- Hidden fixing that holds a metal bar against the front of a lens in rimless eyeglasses. There are eight in each pair: 160,000 a year.
- Datum: the lens front, which is also the back of the bar.
- In front: a blind seat in the titanium bar, 0.95 mm diameter and 0.4 mm deep, with a 0.15 mm bevel round its mouth.
- Behind: a soft TPU tube with a 0.9 mm bore, standing in a 1.4 mm hole through the 2 mm lens. The tube's head lies behind the lens and ends 3.3 mm from the datum.
- Pressed in with pliers, starting by hand: first with a demonstration lens, then again with the lens that is worn, in a new tube each time.
- Pull: up to 17 N while worn, about 64 N in the strength test.
- Sweat and rain.

The pin has to hold the lens and join a titanium bar, so it is grade 2 titanium, welded at the bevel. Its 0.9 mm foot fills the 0.4 mm seat, which places it. At 64 N the shank sees 64/0.64 = 100 MPa. Barbs in the soft tube would hold only an estimated 26 to 45 N and fall short by 19 to 38 N, so the pin has an M1 thread, for a round slotted nut, 2.2 mm wide and 1 mm high, on a 0.3 mm washer behind the lens. The thread sees 64/0.46 = 139 MPa, about half the 275 MPa at which grade 2 yields.

Nut and washer take the place of the tube's head, so the tube's designer is asked to leave the head off: a plain sleeve, 2 mm long, stays in each hole. The thread is 0.1 mm wider than the bore, and the soft sleeve gives to it. It starts at 1.5 mm, inside the lens, so the nut still tightens on a lens that is a little thin. Threadlocker could crack a polycarbonate lens, so the thread stays dry, and the optician tightens a nut that works loose.

The nut ends at 2 + 0.3 + 1 = 3.3 mm and the pin at 3.5 mm. Over its last 0.15 mm the pin narrows to 0.7 mm, so it enters the bore and the nut by hand. At this number, the end of the wire is drawn down to 0.84 mm and the thread is rolled onto it.

The part in FreeCAD (millimetres):

```python
"""Pin."""

import FreeCAD as App
import Part
from FreeCAD import Vector

PIN_D, PIN_L, PIN_POINT = 0.9, 3.5, 0.15  # the point starts in the sleeve and the nut by hand
THREAD_D, THREAD_FROM = 1, 1.5  # M1 x 0.25, drawn plain at its outer diameter; it starts inside the lens
PIN_SEAT = 0.4


def pin_profile():
    """Radius and height, from the foot in its seat to the point."""
    r, thread = PIN_D / 2, THREAD_D / 2
    shank = [(0, -PIN_SEAT), (r, -PIN_SEAT), (r, THREAD_FROM)]
    return [*shank, (thread, THREAD_FROM), (thread, PIN_L - PIN_POINT), (thread - PIN_POINT, PIN_L), (0, PIN_L)]


points = [Vector(x, 0, z) for x, z in pin_profile()]
profile = Part.Face(Part.makePolygon([*points, points[0]]))
pin = profile.revolve(Vector(0, 0, 0), Vector(0, 0, 1), 360)

result = pin
Part.show(result)
```
